Requirements for the ring that ties together the edge of a robot's base:
- Outline: 484 x 580 mm, sides crowned to 1,500 mm radius, corners of 110 mm. Datum: its centre, with y towards the heel.
- Above and below it lie formed ABS covers of 3 mm, the upper one flush with the outline and the lower one 1 mm inside it. The lower one is glued to it, and so is the upper one's heel part; the toe part, forward of y = 11, slides off to reach the battery.
- A self-adhesive switching strip, 10 mm high, runs round its edge. The strip's lead must pass inward at the heel, at x = 8.
- It lies on a steel plate whose edge is 19 mm inside the outline, and which is open to that edge at both wheels, from y = -68 to 90. Eight 4.2 mm tapping screws come up through the plate at (±42, -263), (±209, -139), (±209, 136) and (±45, 263).
- A scanner with a 38 mm square foot, its corners rounded to 4 mm, stands on the plate at (0, -260).
- It is painted, and 60 are needed a year.

ABS matches the covers: it takes the same glue and paint, and moves with them when the room warms. The ring is flat, so it is cut from sheet and needs no tool.

Ten millimetres of thickness gives the switching strip its full height to stick to, and the tapping screws 10 mm of depth in 3.3 mm holes. The ring is 34 mm wide. The outer 19 mm overhang the plate and carry the covers; the inner 15 mm rest on it, except where it is open for the wheels, with the screws about in the middle.

At the toe, a notch 40 mm square clears the scanner's foot by 1 mm all round and leaves 10 mm of ring in front of it. One hole is drilled afterwards: 5 mm across, from the edge at the heel right through the ring, for the strip's lead.

The model, in build123d:

```python
"""Rim. The outline's centre lies at y = -11, so each y here is 11 less than in the brief; z = 0 is the underside."""

import functools
from build123d import *

PILOT = {2.2: 1.7, 2.9: 2.3, 4.2: 3.3}  # holes for thread-forming screws
BASE_W, BASE_L, BASE_Y = 484, 580, -11  # width, length, and the y of the outline's centre
BASE_CROWN, BASE_CORNER = 1500, 110
RIM_INSET = 34
RIM_T = 10
BUMPER_LEAD_X = 8
BUMPER_LEAD = 5
RIM_SCREWS = [(s * x, y) for s in (1, -1) for x, y in ((42, -274), (209, -150), (209, 125), (45, 252))]
LIDAR_Y = -271
LIDAR_W = 38
Y = Vector(0, 1, 0)
Z = Vector(0, 0, 1)
BOTTOM = (Align.CENTER, Align.CENTER, Align.MIN)


def boss(d, length, points, way=Z, mode=Mode.ADD):
    with Locations(*[Plane(p, z_dir=way).location for p in points]):
        Cylinder(d / 2, length, align=BOTTOM, mode=mode)


def drill(d, depth, points, way=-Z):
    boss(d, depth, points, way, Mode.SUBTRACT)


@functools.cache
def base_plan(inset):
    """The outline of the base: four crowned sides and four round corners."""
    with BuildSketch() as plan:
        reach = (BASE_CROWN - BASE_W / 2, BASE_CROWN - BASE_L / 2)
        for k, (x, y) in enumerate(((reach[0], 0), (-reach[0], 0), (0, reach[1]), (0, -reach[1]))):
            with Locations(Location((x, BASE_Y + y, 0), 45)):
                Circle(BASE_CROWN - inset, mode=Mode.INTERSECT if k else Mode.ADD)
        fillet(plan.vertices(), BASE_CORNER - inset)
    return plan.face()


with BuildPart() as rim:
    with BuildSketch():
        add(base_plan(0))
        add(base_plan(RIM_INSET), mode=Mode.SUBTRACT)
        with Locations((0, LIDAR_Y)):  # round the scanner's foot
            RectangleRounded(LIDAR_W + 2, LIDAR_W + 2, 4, mode=Mode.SUBTRACT)
        with Locations(*RIM_SCREWS):
            Circle(PILOT[4.2] / 2, mode=Mode.SUBTRACT)
    extrude(amount=RIM_T)
    drill(BUMPER_LEAD, RIM_INSET + 1, [(BUMPER_LEAD_X, BASE_Y + BASE_L / 2, RIM_T / 2)], -Y)

result = rim.part
```
